This plate carries every unit of a 3.8 kg lawn robot, outdoors, at (x, y) from the axle's middle, y rearward, between wheels whose inner faces lie at x ±172 and behind bumper buffers that end at y −99. M3 screws hold drive motors (±108/±136, ±17.25), cover hinges (±16/±48, −78.3), blade guard (±76, 20.5; 0, −55.5), battery posts (±40, 45.5), castor bush (±14, 200) and switch housing (103.6, 159.9; 68.7, 174.9); M2 hold bumper switches (±4.75/±141.25/±150.75, −93.7), M6 a bracket (±31, −27), and 3 mm wood screws battery strips (±60, 107; ±68.5, 59/90). Through it pass the cutter motor's 17.5 boss (0, 20.5), with M4 screws 14.5 either side and an 85 °C can, the 10 mm bush (0, 200), an M5 sensor (0, 183), a 16 mm stop switch (98, 195) and its leads (68, 125), these in a snap bushing made for a 10 mm hole in a 5 mm panel; one a year.

The hot motor rules out PVC, which would soften under its screws, and the garden rules out bare wood. Phenolic laminate bears both, and one sheet can be milled and drilled without any tooling.

The outline is a plain rectangle, 325 x 310 mm. Its width leaves 9.5 mm to each wheel. It runs from the buffers at −99 to 211, just behind the castor bush and the stop switch.

At 5 mm thick it is stiff enough: half the robot's weight, 19 N at the middle of the 369 mm between the wheels' middles, bends it about 0.7 mm with E = 9 GPa, or 1.4 mm if only half its 310 mm length bears. The span runs to the wheels because they overhang motors that are screwed fast to the plate.

Screw holes are normal clearance sizes, 2.4 to 6.6 mm. The motor's boss gets 18 mm, and the castor bush a close 10.1 mm because that hole locates it. Countersinks sink the wood screws' heads into the underside, and those of the castor and housing screws into the top.

CAD program (CadQuery, mm):

```python
"""Base plate. x and y run from the axle's middle, y rearward; z = 0 is the plate's underside, which stands 57 above the ground."""

from math import cos, radians, tan
import cadquery as cq

CLEAR = {2: 2.4, 2.5: 2.9, 3: 3.4, 4: 4.5, 5: 5.5, 6: 6.6}  # clearance holes
SIDES = (-1, 1)
PLATE_W, PLATE_L, PLATE_T = 325, 310, 5
PLATE_FRONT = -99
DECK = 62  # height of the plate's top above the ground
UNDER = DECK - PLATE_T
LEAD_HOLE, LEAD_HOLE_D = (68, 125), 10  # way of the main switch's leads
TAPE_T = 0.2
WHEEL_D = 160
AXLE_Z = WHEEL_D / 2
GEARMOTOR_X = 141
FOOT_HOLES = [(x, s * 17.25) for x in (-5, -33) for s in SIDES]  # the catalogue's 28 x 34.5
CUTTER_Y = 20.5
CUTTER_HOLES = 29
GUARD_SCREW_R = 76
GUARD_SCREW_TURNS = (0, 180, 270)
BRACKET_Y = -9.5  # rear face of the upright
BRACKET_BOLTS = [(s * 31, -17.5) for s in SIDES]
CASTOR_Y = 200
STUD_SEAT = 10.1
FLANGE_SCREW_R = 14
SENSOR_AT = (0, CASTOR_Y - 17)
BATTERY = (118, 48, 70)
STRIP_W = 15
FRAME_W = 152
SIDE_STRIP_L = 50
FRAME_Y = 99.5  # inner face of the rear strip
BATTERY_Y = FRAME_Y - 0.5 - BATTERY[1] / 2
POST_X = 40
POST_D = 10
POST_SPOTS = [(s * POST_X, BATTERY_Y - BATTERY[1] / 2 - 0.5 - POST_D / 2) for s in SIDES]
REAR_STRIP_SCREWS, SIDE_STRIP_SCREWS = (-60, 60), (-15.5, 15.5)
STOP_AT = (98, 195)
STOP_HOLE_D = 16.2
STOP_HOLES = [(30, s * 19) for s in SIDES]
COVER_L = 252
COVER_DRAFT = 2
COVER_Y = 63.5
HINGE_X = 32
HINGE_H = 5
HINGE_HOLES = [(s * 16, 11) for s in SIDES]
HINGE_Z = DECK + HINGE_H
HINGE_Y = COVER_Y - COVER_L / 2 + (HINGE_H - TAPE_T) * tan(radians(COVER_DRAFT)) - HINGE_H / cos(radians(COVER_DRAFT))
SWITCH_L = 19.8
SWITCH_T = 6.4
SWITCH_PITCH, SWITCH_HEEL, SWITCH_FACE = 146, 2.3, -2.5
SWITCH_Y, SWITCH_Z = -98.5, DECK + SWITCH_T / 2
SWITCH_MIDDLE = SWITCH_L / 2 - SWITCH_HEEL
SWITCH_HOLES = [(SWITCH_MIDDLE + s * 9.5 / 2, SWITCH_FACE + 7.3) for s in SIDES]

UP = (0, 0, 1)
GEARMOTORS = [cq.Location((s * GEARMOTOR_X, 0, AXLE_Z), (0, 0, 90 - 90 * s)) for s in SIDES]
CUTTER = cq.Location((0, CUTTER_Y, DECK))
BRACKET = cq.Location((0, BRACKET_Y, DECK))
STUD = cq.Location((0, CASTOR_Y, UNDER))
REAR_STRIP = cq.Location((0, FRAME_Y + STRIP_W / 2, DECK))
SIDE_STRIPS = [cq.Location((s * (FRAME_W - STRIP_W) / 2, FRAME_Y - SIDE_STRIP_L / 2, DECK), (0, 0, 90)) for s in SIDES]
HOUSING = cq.Location(cq.Plane((*STOP_AT, UNDER), (LEAD_HOLE[0] - STOP_AT[0], LEAD_HOLE[1] - STOP_AT[1], 0), UP))
HINGES = [cq.Location((s * HINGE_X, HINGE_Y, HINGE_Z)) for s in SIDES]
SWITCHES = [cq.Location((x + way * -SWITCH_MIDDLE, SWITCH_Y, SWITCH_Z), (0, 90 - 90 * way, 0)) for x, way in ((-SWITCH_PITCH, -1), (0, -1), (SWITCH_PITCH, 1))]


def spots(places, points):
    """Where these points of each placed piece lie on the plate."""
    return [(place * cq.Location(cq.Vector(*point))).toTuple()[0][:2] for place in places for point in points]


FOOT_SPOTS = spots(GEARMOTORS, FOOT_HOLES)
HINGE_SPOTS = spots(HINGES, [(x, -y) for x, y in HINGE_HOLES])
SWITCH_SPOTS = spots(SWITCHES, SWITCH_HOLES)
BOLT_SPOTS = spots([BRACKET], BRACKET_BOLTS)
CUTTER_SPOTS = spots([CUTTER], [(s * CUTTER_HOLES / 2, 0) for s in SIDES])
FRAME_SPOTS = spots([REAR_STRIP], [(x, 0) for x in REAR_STRIP_SCREWS]) + spots(SIDE_STRIPS, [(x, 0) for x in SIDE_STRIP_SCREWS])
STOP_SPOTS = spots([HOUSING], STOP_HOLES)
STUD_SPOTS = spots([STUD], [(s * FLANGE_SCREW_R, 0) for s in SIDES])
GUARD_SPOTS = spots([CUTTER * cq.Location((0, 0, 0), (0, 0, turn)) for turn in GUARD_SCREW_TURNS], [(GUARD_SCREW_R, 0)])
WOOD_SINK_D = 6.4
TOP_SINK_D = 7
CUTTER_SEAT_D = 18
SUNK_SPOTS = STOP_SPOTS + STUD_SPOTS
PLATE_HOLES = {CLEAR[2]: SWITCH_SPOTS, CLEAR[3]: FOOT_SPOTS + HINGE_SPOTS + GUARD_SPOTS + POST_SPOTS, CLEAR[4]: CUTTER_SPOTS, CLEAR[5]: [SENSOR_AT], CLEAR[6]: BOLT_SPOTS,
               STUD_SEAT: [(0, CASTOR_Y)]}
PLATE_WINDOWS = {CUTTER_SEAT_D: (0, CUTTER_Y), LEAD_HOLE_D: LEAD_HOLE, STOP_HOLE_D: STOP_AT}

plate = cq.Workplane("XY", origin=(0, PLATE_FRONT + PLATE_L / 2, 0)).box(PLATE_W, PLATE_L, PLATE_T, centered=(True, True, False))
for d, places in PLATE_HOLES.items():
    plate = plate.faces(">Z").workplane(origin=(0, 0, 0)).pushPoints(places).hole(d)
for d, place in PLATE_WINDOWS.items():
    plate = plate.faces(">Z").workplane(origin=(0, 0, 0)).pushPoints([place]).hole(d)

plate = (
    plate.faces("<Z").workplane(origin=(0, 0, 0))
    .pushPoints([(x, -y) for x, y in FRAME_SPOTS])  # y is flipped, seen from below
    .cskHole(CLEAR[3], WOOD_SINK_D, 90)
    .faces(">Z").workplane(origin=(0, 0, 0))
    .pushPoints(SUNK_SPOTS)
    .cskHole(CLEAR[3], TOP_SINK_D, 90)  # for the housing and castor screws
)

result = plate
```
